- Last link but one of a 6 kg welding robot: it tilts ±120° in a fork and houses the tool axis's motor and reducer. 400 a year.
- Datum: where tilt axis (z) and tool axis (x) cross.
- Fork: machined cheeks at z = ±36.5 mm, root at x = −72.
- Drive side: reducer output, 48 diameter, face at z = 31; eight M4 threads on a 30 circle, 4 mm dowel at radius 20.5.
- Far side: bearing 42 × 7, outer end at z = −34, free to float axially.
- Tool reducer, 62 diameter, behind it a loose motor flange that bears at x = 53; eight M3 on a 56 circle clamp both.
- Motor: 40 square, back to x = −48. Its low socket faces the bearing side, and its plug arrives along the tilt axis.
- Peak torque: 54 N m in tilt, 23 N m at the tool.
- It hangs 1.2 m from the shoulder, so mass counts.

The body is a shell round a motor, with three precise seats. I cast it in A356 in sand: a core leaves a room 60 × 48 mm with walls of about 7 to 10, which milling from solid would waste metal to reach.

Both sides are skimmed to z = ±35, so the gap of 1.5 to each cheek lies between machined faces. The drive side has a 48 pilot 4 deep and a slot for the dowel, which then only clocks the joint. Its eight screws go in from the room, through 6 mm of wall: 54 N m on a 15 mm radius is 450 N each.

The bearing's seat is 8.5 deep and leaves 0.5 behind the bearing for float. It is bored true to an 8 mm reamed hole in the opposite wall. A 38 opening in its floor lets the plug in.

The front bore, 62 × 19, centres the tool reducer. A milled channel lets the motor's socket slide past, and the rear is open for a cap on four M3.

The model, in CadQuery:

```python
"""Tilting body."""

import math

import cadquery as cq

X, Y, Z = (1, 0, 0), (0, 1, 0), (0, 0, 1)
TAP_DRILL = {3: 2.5}
PITCH = {3: 0.5}
CLEAR = {4: 4.5}  # ISO 273 medium
DOWEL_LENGTH = {4: 8}  # ISO 2338, the largest ISO 8734; half of it stands in each piece
DOWEL_FLOAT = 1
DRAFT = 1.5
STOCK = 3  # on cast faces that are machined
PLAY = 0.04  # off the diameter of a spigot
LEAD = 0.5  # lead-in chamfer

# strain wave reducer, flat size 20 with input shaft
WAVE5_OUT, WAVE5_OUT_CIRCLE, WAVE5_OUT_COUNT = 48, 30, 8
WAVE5_DOWEL = (20.5, 4)  # in the output face: radius of its place, diameter
# strain wave reducer, flat size 17
WAVE6_SPIGOT, WAVE6_CIRCLE, WAVE6_COUNT = 62, 56, 8
LOW_SOCKET = (3.5, 14, 22)
WRIST_R = 45
J5_FACE = 31
BEARING = (30, 42, 7)
BEARING_FLOAT = 0.5
HAND_REAR, HAND_FRONT, HAND_HALF = -53, 72, 34
HAND_ROWS = [(-60, -37, 37, -33, 33, 4.5, 0), (-30, -38, 38, -34, 34, 4.5, 0), (25, -38, 38, -34, 34, 4, 0), (50, -38, 38, -34.5, 34.5, 2.6, 0), (79, -38, 38, -35, 35, 2.1, 0)]
HAND_ROOM, HAND_MOUTH = (-45, 36, 60, 48, 12), (44, 8)  # from, to, height, width, corner; the square passage
J6_MOTOR_FACE = 53
HAND_SCREW_SEAT = 25
HAND_BOSS, HAND_SIDE = 56, HAND_HALF + 1  # a faced boss round the fifth axis on each side
BEARING_FACE = BEARING[2] + BEARING_FLOAT - HAND_HALF


def facing(x, y, z, out):
    return cq.Workplane(cq.Plane((x, y, z), Y if out[0] else X, out))


def lean(height):
    return height * math.tan(math.radians(DRAFT))


def cross_section(x, y0, y1, z0, z1, n, mid, slope):
    """The outline across X at x: y0 to y1 wide at height mid, z0 to z1 high. n: 2 an ellipse, 3 full, 6 nearly square. Both halves lean in from mid by slope, the draft."""
    y, half, edges = (y0 + y1) / 2, (y1 - y0) / 2, []
    for high in (z1 - mid, z0 - mid):
        inward = min(slope * abs(high), 0.6 * half)
        turns = [k * math.pi / 400 for k in range(401)]
        rise = [abs(math.sin(t)) ** (2 / n) if 0 < k < 400 else 0 for k, t in enumerate(turns)]
        fine = [cq.Vector(x, y + (half - inward * r) * math.copysign(abs(math.cos(t)) ** (2 / n), math.cos(t)), mid + high * r) for t, r in zip(turns, rise)]
        run = [0]
        for a, b in zip(fine, fine[1:]):
            run.append(run[-1] + (b - a).Length)
        points = [fine[0]]
        for k in range(1, 12):
            s = run[-1] * k / 12
            i = max(j for j, length in enumerate(run) if length <= s)
            points.append(fine[i] + (fine[i + 1] - fine[i]) * ((s - run[i]) / (run[i + 1] - run[i])))
        points.append(fine[-1])
        ways = [cq.Vector(0, -inward, way * high).normalized() * (run[-1] / 12) for way in (1, -1)]
        edges.append(cq.Edge.makeSpline(points, tangents=ways, parameters=list(range(13)), scale=False))
    return cq.Wire.assembleEdges(edges)


def even(rows):
    """Rows at even steps, on curves that pass through the given ones and never overshoot them: a loft through uneven sections bulges."""
    steps = [math.hypot(b[0] - a[0], max(abs(v - u) for u, v in zip(a[1:5], b[1:5]))) for a, b in zip(rows, rows[1:])]
    rates = [[(v - u) / h for u, v in zip(a, b)] for a, b, h in zip(rows, rows[1:], steps)]
    slopes = [rates[0], *([2 * p * q / (p + q) if p * q > 0 else 0 for p, q in zip(a, b)] for a, b in zip(rates, rates[1:])), rates[-1]]
    out, count = [], min(max(round(sum(steps) / 15), 20), 40)
    for i in range(count):
        s, k = i * sum(steps) / (count - 1), 0
        while k < len(steps) - 1 and s > steps[k]:
            s, k = s - steps[k], k + 1
        t, h = s / steps[k], steps[k]
        out.append([(1 + 2 * t) * (1 - t) ** 2 * a + t * (1 - t) ** 2 * h * p + t * t * (3 - 2 * t) * b + t * t * (t - 1) * h * q for a, b, p, q in zip(rows[k], rows[k + 1], slopes[k], slopes[k + 1])])
    return out


def sculpted(rows):
    """A smooth solid along X through rows (x, y0, y1, z0, z1, n, mid)."""
    rows = even(rows)
    sections = []
    for k, row in enumerate(rows):
        a, b = rows[max(k - 1, 0)], rows[min(k + 1, len(rows) - 1)]
        slope = max(abs(b[i] - a[i]) for i in (1, 2)) / (b[0] - a[0])
        sections.append(cross_section(*row, lean(min(math.hypot(1, slope), 4))))
    return cq.Workplane(obj=cq.Solid.makeLoft(sections))


def rounded(face, length, width, corner, depth):
    """A prism on a rectangle with round corners."""
    return face.sketch().rect(length, width).vertices().fillet(corner).finalize().extrude(depth)


def spun(face, points):
    """Solids of revolution through (radius, height), one at each spot of the face."""
    tool = cq.Workplane("XZ").polyline(points).close().revolve(360, (0, 0, 0), (0, 1, 0)).val()
    return face.eachpoint(lambda spot: tool.moved(spot), True)


def bore(floor, d, rise):
    """A round recess with a lead-in chamfer."""
    r = d / 2
    return spun(floor, [(0, 0), (r, 0), (r, rise - LEAD), (r + LEAD, rise), (0, rise)])


def tapped(face, d, length):
    """Threads stand at their major diameter; blind holes end in the drill's point."""
    r, core, depth = d / 2, TAP_DRILL[d] / 2, length + 2 * PITCH[d]
    point = core * math.tan(math.radians(20))
    return spun(face, [(0, 0.5), (r, 0.5), (r, -length), (core, -length), (core, -depth), (0, -depth - point)])


def witness(face):  # a drilled dot that faces its fellow across a joint at zero
    return spun(face, [(0, 0.5), (1.5, 0.5), (1.5, -2), (0, -2 - 1.5 * math.tan(math.radians(20)))])


# the skin, with its bosses
foot = HAND_SCREW_SEAT + 2
boss = (
    facing(0, 0, foot, Z)
    .circle(HAND_BOSS / 2 + lean(HAND_SIDE + STOCK - foot))
    .extrude(HAND_SIDE - foot, taper=DRAFT)
)
hand = (
    sculpted(HAND_ROWS)
    .intersect(facing(HAND_REAR, 0, 0, X).rect(100, 100).extrude(HAND_FRONT - HAND_REAR))
    .union(boss)
    .union(boss.mirror("XY"))
)

# the room inside, and the square passage
start, end, height, width, corner = HAND_ROOM
room = rounded(facing(start, 0, 0, X), height, width, corner, end - start).faces("|X").edges().fillet(1.9)
passage = rounded(facing(HAND_REAR - 10, 0, 0, X), HAND_MOUTH[0], *HAND_MOUTH, HAND_FRONT - HAND_REAR + 20)
hand = hand.cut(room).cut(passage)

# J5 pilot
hand = hand.cut(bore(facing(0, 0, J5_FACE, Z), WAVE5_OUT, HAND_SIDE - J5_FACE))

# a slot that points at the joint's middle: the pilot centres the joint, and this dowel only clocks it
dowel_r, dowel_d = WAVE5_DOWEL
dowel_depth = DOWEL_LENGTH[dowel_d] / 2 + 1
hand = hand.cut(
    facing(-dowel_r, 0, J5_FACE - dowel_depth, Z)
    .slot2D(dowel_d + DOWEL_FLOAT, dowel_d + PLAY)
    .extrude(dowel_depth)
)

# bearing, and the passage from it up to the seat of the screws
hand = hand.cut(bore(facing(0, 0, BEARING_FACE, (0, 0, -1)), BEARING[1], HAND_SIDE + BEARING_FACE))
hand = hand.cut(
    facing(0, 0, BEARING_FACE, Z).circle((BEARING[1] - 4) / 2).extrude(HAND_SCREW_SEAT - BEARING_FACE)
)

# J6 bore and socket
hand = hand.cut(bore(facing(J6_MOTOR_FACE, 0, 0, X), WAVE6_SPIGOT, HAND_FRONT - J6_MOTOR_FACE))
hand = hand.cut(
    rounded(facing(17, 0, -19.5, X), LOW_SOCKET[1] + 3, 12, 4.5, J6_MOTOR_FACE - 17)
)  # lets the motor's socket through to the fifth axis

# J5 output
output_depth = J5_FACE - HAND_ROOM[3] / 2
hand = hand.cut(
    facing(0, 0, J5_FACE, Z)
    .polarArray(WAVE5_OUT_CIRCLE / 2, 180 / WAVE5_OUT_COUNT, 360, WAVE5_OUT_COUNT)
    .circle(CLEAR[4] / 2)
    .extrude(-output_depth)
)

# J6 case
hand = hand.cut(
    tapped(
        facing(J6_MOTOR_FACE, 0, 0, X).polarArray(WAVE6_CIRCLE / 2, 180 / WAVE6_COUNT, 360, WAVE6_COUNT),
        3,
        9,
    )
)

# cap
hand = hand.cut(tapped(facing(HAND_REAR, 0, 0, (-1, 0, 0)).rarray(56, 22, 2, 2), 3, 7))

# datum: the bearing's seat is bored true to it
hand = hand.cut(facing(0, 0, J5_FACE, Z).circle(8 / 2).extrude(-output_depth))

# J5 zero and J6 zero
hand = hand.cut(witness(facing(WRIST_R + 3, 0, HAND_SIDE, Z)))
hand = hand.cut(witness(facing(HAND_FRONT - 4, HAND_ROWS[-1][2], 0, Y)))

result = hand
```
